- Deck of a 500 g sumo robot; it carries the drives, cells, controller, sensors and body. 20 a year.
- Datum: robot centre, x along the axle, y forward. Underside 4 mm above the floor. The cone-shaped body leaves 98 mm radius at deck height.
- Wheels: 40 mm diameter, 10 mm wide, at x = ±42.5, axle 20 mm up.
- Servo forks: seat x = ±60.3, tongue 20 mm wide reaching below the deck, M3 screws at x = ±63.3, y = ±16. The servo's ear, 19 mm wide, and its screw heads also reach below the deck, from x = ±55.6 to the seat. Knock: 25 N along y, 44 mm above the deck.
- Body: four 10 mm square feet, M3, on a 150 mm circle at 30°, 150°, 210°, 330°. Their inner and outer lower edges are chamfered 0.5 mm.
- Sensors: 10 mm square snouts, radius 83, at 60° and 120°; screws 11 mm either side.
- Cell holder: 62 × 58 mm, centre (0, 35), screws (-22.8, 21), (22.8, 49); 10 mm strap.
- Controller: 4.2 mm pilots (±32, -24.5); switch 15 × 10.5 mm at (0, -21).
- Fingers reach plugs behind y = -40.
- Sensor and cell holder screws: M3 nuts for plastic sheet, pressed into 4.2 mm holes from below.
- Leads: 2.5 mm cable ties at (±48, -35.5) and (±35.5, 24).

A flat plate does this job, and the 4 mm below it leaves little room for ribs. I mill it from 2.4 mm polycarbonate, which is light and takes knocks.

The wheel slots are 14 × 33 mm. At the deck's top a 40 mm wheel is 29.3 mm long, so it clears by 1.8 mm at each end. A notch 20.3 mm wide runs from each slot to the deck's edge and locates the fork's tongue; a small chamfer leads it in. The knock gives 25 × 44 = 1,100 N mm, about 31 N at the far screw, 36 mm from the fork's outer edge; the deck's flex there is to be tested.

Round seats, 14.8 mm wide and 0.8 mm deep, take the corners of the body's feet. The feet's chamfers leave full corners only in the top 0.3 mm of that depth, so the seat's own lead-in is 0.2 mm. One of 0.5 mm would leave 0.47 mm of play, and the M3 screws have only 0.4 mm in their 3.8 mm holes, so the screws would do the locating. With 0.2 mm the play is 0.33 mm at a foot's corner and at most 0.38 mm whichever way the body is pushed, and the seats locate it. Only a twist meets the screws first, as the feet can turn 0.46 mm in their seats.

The sides stop at x = ±76 and the back at y = -49, with a bay cut out for fingers. Round holes under the cells and ahead of them save weight.

The model, in CadQuery:

```python
"""Chassis. Its underside is z = 0, 4 mm above the floor."""

import math
import cadquery as cq

SIDES = (-1, 1)  # left, right
SHEET = 2.4  # polycarbonate of shell and chassis
M3_CLEAR = 3.4
CORNER_R = 1.6  # inside corners that a 3 mm cutter leaves
SEAT_LEAD_IN = 0.2  # the feet's 0.5 chamfers leave full corners only in the seat's top 0.3
CLINCH_HOLE = 4.2
FACETS = 12
FACET_PITCH = 360 / FACETS
BASE_R = 110  # centre to the middle of a facet's lower edge
BLOCK_R = 75
BLOCK_ANGLES = (30, 150, 210, 330)
SEAT_D, SEAT_DEPTH, SHELL_HOLE = 14.8, 0.8, 3.8  # the seat takes the corners of the body's feet with 0.33 of play
SERVO_BACK = 26.7
SERVO_X = 87  # the backs of the servos
EAR_X = SERVO_X - SERVO_BACK
CHASSIS_R, CHASSIS_W, CHASSIS_BACK = 92, 152, -49  # twelve-sided like the shell, its sides and back cut away
WHEEL_SLOT_X, WHEEL_SLOT_Y = (35.5, 49.5), 16.5
PLUG_BAY_X, PLUG_BAY_Y = 40, -40  # fingers reach the plugs from below
LIGHT_HOLES = [(0, 17, 24), (0, 52, 22), (0, 73, 12), *[(s * 17, 76, 10) for s in SIDES]]  # x, y, d
TIE_PITCH, TIE_HOLE = 6, 3.2
SERVO_TIE = (48, -35.5, -67)  # x, y and the heading from +y of the right-hand lead there
SENSOR_TIE = (35.5, 24, 0)
FORK_T = 6
TONGUE_W = 20
NOTCH_Y, NOTCH_CHAMFER = TONGUE_W / 2 + 0.15, 0.8  # the tongue's notch in the deck
FOOT_HOLE_Y = 16
BOARD_HOLE_U = 32
ARM_POST_Y = -34
BASE_HOLE_Y = 9.5
PILOT_HOLE = CLINCH_HOLE + 0.2
SENSOR_R, SENSOR_ANGLES = 83, (120, 60)
SENSOR_HOLE_X = 11
SHROUD_W = 10
SHROUD_HOLE = SHROUD_W + 0.5
ROCKER_X = 0
ROCKER_Y = -21
ROCKER_L = 15
ROCKER_W = 10.5
CELL_PITCH = 15.2
HOLDER_W = 62
HOLDER_Y = 35
CELL_X = [(k - 1.5) * CELL_PITCH for k in range(4)]
HOLDER_HOLES = [(CELL_X[0], -14), (CELL_X[-1], 14)]
STRAP_W = 10
STRAP_SLOT = (3.2, STRAP_W + 4)


def polar(r, angle):
    return r * math.cos(math.radians(angle)), r * math.sin(math.radians(angle))


def along(x, y, angle, distance):
    """The point at this distance from (x, y) in the direction of angle."""
    dx, dy = polar(distance, angle)
    return x + dx, y + dy


def window(x0, x1, y0, y1, radius):
    """A routed opening between these limits."""
    return (
        cq.Workplane("XY", origin=((x0 + x1) / 2, (y0 + y1) / 2, 0))
        .box(abs(x1 - x0), abs(y1 - y0), SHEET, centered=(True, True, False))
        .edges("|Z")
        .fillet(radius)
    )


BLOCK_SCREWS = [polar(BLOCK_R, angle) for angle in BLOCK_ANGLES]
FOOT_SCREWS = [(s * (EAR_X + FORK_T / 2), t * FOOT_HOLE_Y) for s in SIDES for t in SIDES]
BASE_SCREWS = [(s * BOARD_HOLE_U, ARM_POST_Y + BASE_HOLE_Y) for s in SIDES]
SENSOR_SCREWS = [along(*polar(SENSOR_R, angle), angle + 90, t * SENSOR_HOLE_X) for angle in SENSOR_ANGLES for t in SIDES]
HOLDER_SCREWS = [(x, HOLDER_Y + y) for x, y in HOLDER_HOLES]
TIE_HOLES = [along(s * x, y, s * heading, t * TIE_PITCH / 2) for x, y, heading in (SERVO_TIE, SENSOR_TIE) for s in SIDES for t in SIDES]
CHASSIS_HOLES = {TIE_HOLE: TIE_HOLES, M3_CLEAR: FOOT_SCREWS, CLINCH_HOLE: SENSOR_SCREWS + HOLDER_SCREWS, PILOT_HOLE: BASE_SCREWS}

x0, x1 = WHEEL_SLOT_X
openings = [window(s * x0, s * x1, -WHEEL_SLOT_Y, WHEEL_SLOT_Y, 2) for s in SIDES]
openings += [window(s * x0, s * BASE_R, -NOTCH_Y, NOTCH_Y, 2) for s in SIDES] + [window(-PLUG_BAY_X, PLUG_BAY_X, -BASE_R, PLUG_BAY_Y, 3)]

corner_r = CHASSIS_R / math.cos(math.radians(FACET_PITCH / 2))
limits = cq.Workplane("XY", origin=(0, CHASSIS_BACK, 0)).box(CHASSIS_W, 2 * CHASSIS_R, SHEET, centered=(True, False, False))
chassis = (
    cq.Workplane("XY")
    .polyline([polar(corner_r, (k + 0.5) * FACET_PITCH) for k in range(FACETS)])
    .close()
    .extrude(SHEET)
    .intersect(limits)
)
for opening in openings:
    chassis = chassis.cut(opening)


def on_outline(edge):
    c = edge.Center()
    return math.hypot(c.x, c.y) > CHASSIS_R or abs(c.x) > CHASSIS_W / 2 - 1 or c.y < CHASSIS_BACK + 1


chassis = chassis.edges("|Z").filter(on_outline).fillet(3)

half = SHROUD_HOLE / 2
for angle in SENSOR_ANGLES:
    shroud_hole = window(SENSOR_R - half, SENSOR_R + half, -half, half, CORNER_R)
    chassis = chassis.cut(shroud_hole.rotate((0, 0, 0), (0, 0, 1), angle))

rocker_l, rocker_w = ROCKER_L + 3, ROCKER_W + 3
chassis = chassis.cut(
    window(ROCKER_X - rocker_l / 2, ROCKER_X + rocker_l / 2, ROCKER_Y - rocker_w / 2, ROCKER_Y + rocker_w / 2, 2)
)

strap_slots = (
    cq.Workplane("XY")
    .pushPoints([(s * (HOLDER_W + STRAP_SLOT[0]) / 2, HOLDER_Y) for s in SIDES])
    .slot2D(STRAP_SLOT[1], STRAP_SLOT[0], 90)
    .extrude(SHEET)
)
chassis = chassis.cut(strap_slots)

for x, y, d in LIGHT_HOLES:
    chassis = chassis.faces(">Z").workplane(origin=(0, 0, 0)).pushPoints([(x, y)]).hole(d)
for d, spots in CHASSIS_HOLES.items():
    chassis = chassis.faces(">Z").workplane(origin=(0, 0, 0)).pushPoints(spots).hole(d)

chassis = (
    chassis.faces(">Z")
    .workplane(origin=(0, 0, 0))
    .pushPoints(BLOCK_SCREWS)
    .cboreHole(SHELL_HOLE, SEAT_D, SEAT_DEPTH)
    .faces(">Z")
    .edges("%CIRCLE")
    .filter(lambda e: abs(e.radius() - SEAT_D / 2) < 0.01)
    .chamfer(SEAT_LEAD_IN)
)

# lead-ins for the tongues
lead_in = (
    cq.Workplane("YZ", origin=(x0, 0, SHEET - NOTCH_CHAMFER))
    .polyline([(-NOTCH_Y, 0), (NOTCH_Y, 0), (NOTCH_Y + 1, 1), (-NOTCH_Y - 1, 1)])
    .close()
    .extrude(CHASSIS_W / 2 - x0)
)
chassis = chassis.cut(lead_in).cut(lead_in.mirror("YZ"))

result = chassis
```
